The protective conductor of a busway section, 2,600 mm long, has to carry 50 kA for one second and bond the steel plate it lies against. The joint fixes its ends as blades 150 x 6 mm, in a plane 17 mm from the clamped middle, towards the plate, and the step must fall between 1,161 and 1,213 mm from mid-length. M6 screws hold it to the plate at mid-length and 980 mm each way, 50 mm above and below the bar's middle; an insulating board is pressed flat on its other face, so nothing may stand proud there, and the yearly quantity is 1,000.

Keeping the blade's 150 x 6 mm section all along avoids any joint in the earth path. Drawn copper is sawn, offset 17 mm over 28 mm on a bender, and tinned.

The weakest place is a pair of screw holes, which leaves about 790 mm². At 50 kA that is 63 A/mm², and one second warms the copper there by only about 25 K.

The six holes are 6.6 mm with 90° countersinks 14 mm wide. That sets the screw heads 0.3 mm below the face, clear of the board. The holes are round, so any slip as the bar grows must be allowed in the plate. Bevels 2 mm deep over 6 mm on both faces of each tip lead the blades into the joint.

The model, in CadQuery:

```python
"""Earth bar, drawn about its clamped middle, with the plate on the +Y side.

STACK_FRONT and EARTH_Y are places in the busway, where the plate is on the -Y side.
"""

import cadquery as cq

LENGTH = 2600  # over the bar ends
BAR_T, BAR_H, BAR_EDGE_R, BAR_BEND_R = 6, 150, 2, 12
BLADE_PITCH = 18
BEVEL_L, BEVEL_T = 6, 2  # leads a blade into the joint
FAN_FROM, FAN_TO = 1180, 1208
WRAP_T = 1  # ten layers of mica tape
SIDE_MICA_T = 4
STACK_PITCH = BAR_T + 2 * WRAP_T
LIVE_W, LIVE_Y = 4 * STACK_PITCH, STACK_PITCH / 2  # the four taped bars and their middle
STACK_FRONT = LIVE_Y - LIVE_W / 2 - SIDE_MICA_T - BAR_T
EARTH_Y = STACK_FRONT + BAR_T / 2
EARTH_SPREAD = 2 * BLADE_PITCH + EARTH_Y
HOLE = 6.6
SCREW_HEAD = 13.44
SUNK = 0.3  # keeps the earth screws' heads off the mica
COUNTERSINK = SCREW_HEAD + 2 * SUNK
BOND_X = (-980, 0, 980)  # here the bar is screwed to the plate
EARTH_Z = 50


def both(size):
    return -size, size


def bar_path(spread, length):
    """Centre line of a bar whose two ends step out by spread."""
    points = [(-length / 2, spread, 0), (-FAN_TO, spread, 0), (-FAN_FROM, 0, 0),
              (FAN_FROM, 0, 0), (FAN_TO, spread, 0), (length / 2, spread, 0)]
    return cq.Wire.makePolygon(points).fillet(BAR_BEND_R)


def make_bar(spread):
    profile = cq.Sketch().rect(BAR_T, BAR_H).vertices().fillet(BAR_EDGE_R)
    bevels = (
        cq.Workplane("XY", origin=(0, spread, 0))
        .polyline([(LENGTH / 2, BAR_T / 2), (LENGTH / 2 - BEVEL_L, BAR_T / 2), (LENGTH / 2, BAR_T / 2 - BEVEL_T)])
        .close()
        .extrude(BAR_H, both=True)
        .mirror("XZ", (0, spread, 0), union=True)
        .mirror("YZ", union=True)
    )
    return (
        cq.Workplane("YZ", origin=(-LENGTH / 2, spread, 0))
        .placeSketch(profile)
        .sweep(bar_path(spread, LENGTH))
        .cut(bevels)
    )


result = (
    make_bar(EARTH_SPREAD)
    .copyWorkplane(cq.Workplane("XZ", origin=(0, -BAR_T / 2, 0)))
    .pushPoints([(x, z) for x in BOND_X for z in both(EARTH_Z)])
    .cskHole(HOLE, COUNTERSINK, 90)
)
```
